This lid closes the camera turret on top of a rescue robot and has to get rid of the heat of the video module under it: 5 W, in air of up to 50 °C. It lies on a round rim 108 mm across, which holds an O-ring of 92 mm bore and 1 mm section in its own groove, and has four M3 threads on a 100 mm circle at 45° to the robot's length, for cap screws on washers 7 mm across. The module's heat spreader, 32 × 44 mm, ends level with the rim. The lid may rise 10 mm above the rim and must keep out hosed water; 30 are needed a year.

A flat underside would have two jobs here: to press the O-ring and to touch the heat spreader. It can't be trusted with both, since rim and spreader are level only within their tolerances. A spreader 0.1 mm too high would take 0.1 of the O-ring's squeeze of 0.25, and one 0.1 too low would leave an air gap that adds about 12 °C. So the underside has a recess of 36 × 48 mm, 0.3 deep, over the spreader, for soft heat-conducting putty. The putty is laid on 0.5 thick, so that it also meets a spreader that lies 0.1 low, and any excess is squeezed out at the sides. With 3 W/mK, and 0.4 thick at most once the lid is down, it adds no more than 0.5 °C. The lid must go on with its fins along the spreader's longer side, as the recess is. The screws would also let it on a quarter turn round, and the spreader's ends would then meet the flat underside. The fins go on top, and the whole lid is milled from 6061, which carries heat well.

A bare disc of 108 mm has 9,200 mm² to the air. At 10 W/m²K, 5 W would warm it by 55 °C. Seventeen fins, 2.4 mm thick and 4.5 high, and two wider ribs bring that to about 22,700 mm² and 22 °C. This is an estimate to be tested, since still air moves poorly in gaps of 3.4 mm.

The plate under the fins is 2 mm thick (1.7 over the recess), so the lid rises 6.5 mm in all. In line with the screws no full fin fits. There a rib 4 mm wide and 61 long runs from screw to screw on either side, and stops 1.4 mm short of the washers. The fins' outer top edge is bevelled by 1 mm. The lid's round edge cuts the outermost fin on either side down to 1.8 mm at most, and its ends taper to sharp points, which must be blunted when the lid is deburred.

The model, in build123d, which still has the sharp points on the outermost fins:

```python
"""Turret cap. A wider fin runs from screw to screw on either side, and a recess underneath takes putty over the heat spreader."""

import math
from build123d import *

CLEARANCE = {2: 2.4, 2.5: 2.9, 3: 3.4, 4: 4.5, 5: 5.5, 6: 6.6}
FIN_T = 2.4
CROWN_D = 108
CROWN_CIRCLE = 100
CAP_T, CAP_FIN_H, CAP_BEVEL = 2, 4.5, 1
CAP_FINS, CAP_OUTER_FINS, CAP_FIN_PITCH, CAP_OUTER_X, CAP_RIB = 11, 3, 5.8, 47.6, (4, 61)
CAP_RECESS = (36, 48, 0.3)             # for putty, which is laid on 0.5 thick
STAND, HANG = (Align.CENTER, Align.CENTER, Align.MIN), (Align.CENTER, Align.CENTER, Align.MAX)


def on_level(z, points, way=1):
    """Places at x and y on a face that looks up or down."""
    return [Pos(x, y, z) * Rot(90 - 90 * way, 0, 0) for x, y in points]


def circle_of(d, count, start=0, centre=(0, 0)):
    turns = [math.radians(start + 360 * k / count) for k in range(count)]
    return [(centre[0] + d / 2 * math.cos(t), centre[1] + d / 2 * math.sin(t)) for t in turns]


def rounded(corners):
    """A polygon; a third number at a corner is its radius."""
    if sum(a[0] * b[1] - a[1] * b[0] for a, b in zip(corners, [*corners[1:], corners[0]])) < 0:
        corners = corners[::-1]
    with BuildSketch() as outline:
        Polygon(*[corner[:2] for corner in corners], align=None)
        for x, y, *radius in corners:
            if radius:
                fillet(outline.vertices().sort_by_distance((x, y, 0))[0], radius[0])
    return outline.sketch


def section(profile):
    """A profile of radii and heights, to be revolved about z."""
    return Plane.XZ * rounded(profile)


def bore(places, d, deep):
    with Locations(*places):
        Cylinder(d / 2, deep, align=HANG, mode=Mode.SUBTRACT)


CROWN_SCREWS = circle_of(CROWN_CIRCLE, 4, 45)

top = CAP_T + CAP_FIN_H
with BuildPart() as cap:
    Cylinder(CROWN_D / 2, CAP_T, align=STAND)
    with BuildSketch(Plane.XY.offset(CAP_T)):
        for x, count in ((-CAP_OUTER_X, CAP_OUTER_FINS), (0, CAP_FINS), (CAP_OUTER_X, CAP_OUTER_FINS)):
            with Locations((x, 0)), GridLocations(CAP_FIN_PITCH, 0, count, 1):
                Rectangle(FIN_T, CROWN_D)
        with Locations(*[(x, 0) for x, _ in CROWN_SCREWS[:2]]):
            Rectangle(*CAP_RIB)
        Circle(CROWN_D / 2, mode=Mode.INTERSECT)
    extrude(amount=CAP_FIN_H)
    with BuildSketch():
        RectangleRounded(*CAP_RECESS[:2], 4)
    extrude(amount=CAP_RECESS[2], mode=Mode.SUBTRACT)
    revolve(section([(CROWN_D / 2 - CAP_BEVEL, top), (CROWN_D / 2 + 1, top), (CROWN_D / 2 + 1, top - CAP_BEVEL - 1)]), Axis.Z, mode=Mode.SUBTRACT)
    bore(on_level(CAP_T, CROWN_SCREWS), CLEARANCE[3], CAP_T)

result = cap.part
```
